Carries one front motor of a quadcopter, out from the body and down to a low motor pad.

- Datum: x outward from the craft's centre, heights from the upper deck's top, mm.
- Upper deck: 0 to -2.5, edge at x 42.5. Lower deck: -22.5 to -25, edge at x 44.5. Each has a slot 4.96 long and 5.1 wide, centred at x 34. Screws draw the decks together.
- Circuit boards between the decks reach x 27.
- Motor pad: 20 square, centred at x 135, top at -30.5, 3 thick. It has a slot 6.1 x 5.1 at its centre and a notch 2.6 deep, 5.1 wide in its outer edge. The motor lies directly below.
- A clamp comes down over the tip: slot 5.1 wide, ceiling 8 above the pad.
- Load: 200 N at x 135, up or sideways, without lasting bend. A strut from the motor pad to the body takes most of the sideways load.
- Outdoors; 600 a year.

A plate on edge suits a load that is mostly vertical, and it hides little of the propeller's air. I rout it from 5 mm 7075-T6. Near the body, at x 54, it is 14.6 mm deep: 200 x 81 / (5 x 14.6² / 6) = 91 MPa upward. Sideways, without counting the strut, the same section sees 266 MPa, still under a yield near 503; the pocketed root relies on the strut. It tapers to 8 mm at the pad, where the lever is short.

The root's shoulders are 20.04 mm apart in the 20 mm gap, so the deck screws clamp it. Its tenons are 5.00 mm long for a 0.04 mm press, with 0.4 mm lead-ins. Reliefs in the corners let the shoulders seat square.

At the tip, a 6 mm tenon and an outer claw drop 2.9 mm into the 3 mm pad and stay off the motor. Two pockets leave a 1.5 mm web, one between the decks and one inside the clamp; the open span stays solid.

CAD program (build123d, mm):

```python
"""Front arm, lying flat: x outward from the craft's centre, y the height from the upper deck's top, z across its thickness from the middle."""

import math
from build123d import *

WHEELBASE = 270
REACH = WHEELBASE / 2
PLATE, POST, SPACER = 2.5, 20, 3
FLOOR = -PLATE - POST  # top of the bottom plate
BELLY = FLOOR - PLATE
NOSE_FLOOR = BELLY - SPACER
FRONT_SEAT = NOSE_FLOOR - PLATE  # top of the motor pad
INSIDE_R, RELIEF_R, RELIEF_IN = 1.1, 1.05, 0.65  # corners that a 2 mm router cutter leaves
PINCH, LEAD_IN = 0.02, 0.4  # before anodising, an arm's root is this much oversize at each shoulder and at each end of its tenons
DECK_EDGE = 42.5
BELLY_EDGE = 44.5
CUTOUT_R = 2.1
ARM_T, TIP_DEPTH = 5, 8
TENON_AT, TENON, CLAW, TIP_STEP = 34, 5, 2.5, 1.5
HEEL, TIP_TENON, TIP_TENON_DEPTH = 28, 6, 2.9
ARM_WEB, ROOT_POCKET, ROOT_POCKET_AT, TIP_POCKET, TIP_POCKET_AT = 1.5, (11, 13), 35, (14.5, 4.4), (REACH - 1, 4.2)
PAD = 20
NECK, TIP = REACH - PAD / 2, REACH + PAD / 2
FRONT_TOP, FRONT_UNDER = (52, -12.5), (BELLY_EDGE + 0.3, -27)  # where each edge of the taper starts
GAP = 0.2


def rounded(*corners):
    """A polygon whose corners are (x, y) or (x, y, radius)."""
    with BuildSketch() as sketch:
        Polygon(*[c[:2] for c in corners], align=None)
        for x, y, radius in (c for c in corners if len(c) == 3):
            fillet(sketch.vertices().sort_by_distance((x, y, 0))[0], radius)
    return sketch.sketch


def reliefs(*corners):
    """Reliefs at inside corners (x, y, and the way to the open side in x and y)."""
    with BuildSketch() as sketch:
        with Locations(*[(x + u * RELIEF_IN, y + v * RELIEF_IN) for x, y, u, v in corners]):
            Circle(RELIEF_R)
    return sketch.sketch


seat = FRONT_SEAT
lower_root = [(FRONT_UNDER[0], FLOOR - PINCH), FRONT_UNDER]
upper_root = [(*FRONT_TOP, 5), (45.3, -2.5), (45.3, 0)]

heel, toe, low, high = TENON_AT - TENON / 2, TENON_AT + TENON / 2, FLOOR - PINCH, PINCH - PLATE
near, far, claw, lip = REACH - TIP_TENON / 2, REACH + TIP_TENON / 2, TIP - CLAW, DECK_EDGE + GAP
under, top = seat - TIP_TENON_DEPTH, seat + TIP_DEPTH

def tenon(start, end, root, tip):
    across, along = math.copysign(LEAD_IN, end - start), math.copysign(LEAD_IN, tip - root)
    return [(start, root), (start, tip - along), (start + across, tip), (end - across, tip), (end, tip - along), (end, root)]

outline = rounded(
    (HEEL, low), *tenon(heel, toe, low, BELLY), *lower_root, (NECK, seat), *tenon(near, far, seat, under),
    *tenon(claw, TIP, seat, under)[:3], (TIP, under), (TIP, top - TIP_STEP), (claw, top - TIP_STEP, INSIDE_R), (claw, top), (NECK, top), *upper_root,
    (lip, 0), (lip, high), *tenon(toe, heel, high, 0), (HEEL, high))
inside = [(near, seat, -1, -1), (far, seat, 1, -1), (claw, seat, -1, -1), (lip, high, -1, 1)]
corners = reliefs(*inside, *([(FRONT_UNDER[0], low, -1, -1)] if seat == FRONT_SEAT else []))
with BuildPart() as part:
    with BuildSketch():
        add(outline)
        add(corners, mode=Mode.SUBTRACT)
        with Locations(*[(x, z) for x in (heel - RELIEF_R, toe + RELIEF_R) for z in (low, high)]):  # these reliefs leave the tenons whole
            Circle(RELIEF_R, mode=Mode.SUBTRACT)
    extrude(amount=ARM_T / 2, both=True)
    with BuildSketch(Plane.XY.offset(ARM_T / 2)):  # pockets in one flank, between the decks and inside the clamp
        with Locations((ROOT_POCKET_AT, FLOOR + POST / 2)):
            RectangleRounded(*ROOT_POCKET, CUTOUT_R)
        with Locations((TIP_POCKET_AT[0], seat + TIP_POCKET_AT[1])):
            RectangleRounded(*TIP_POCKET, CUTOUT_R)
    extrude(amount=ARM_WEB - ARM_T, mode=Mode.SUBTRACT)

result = part.part
```
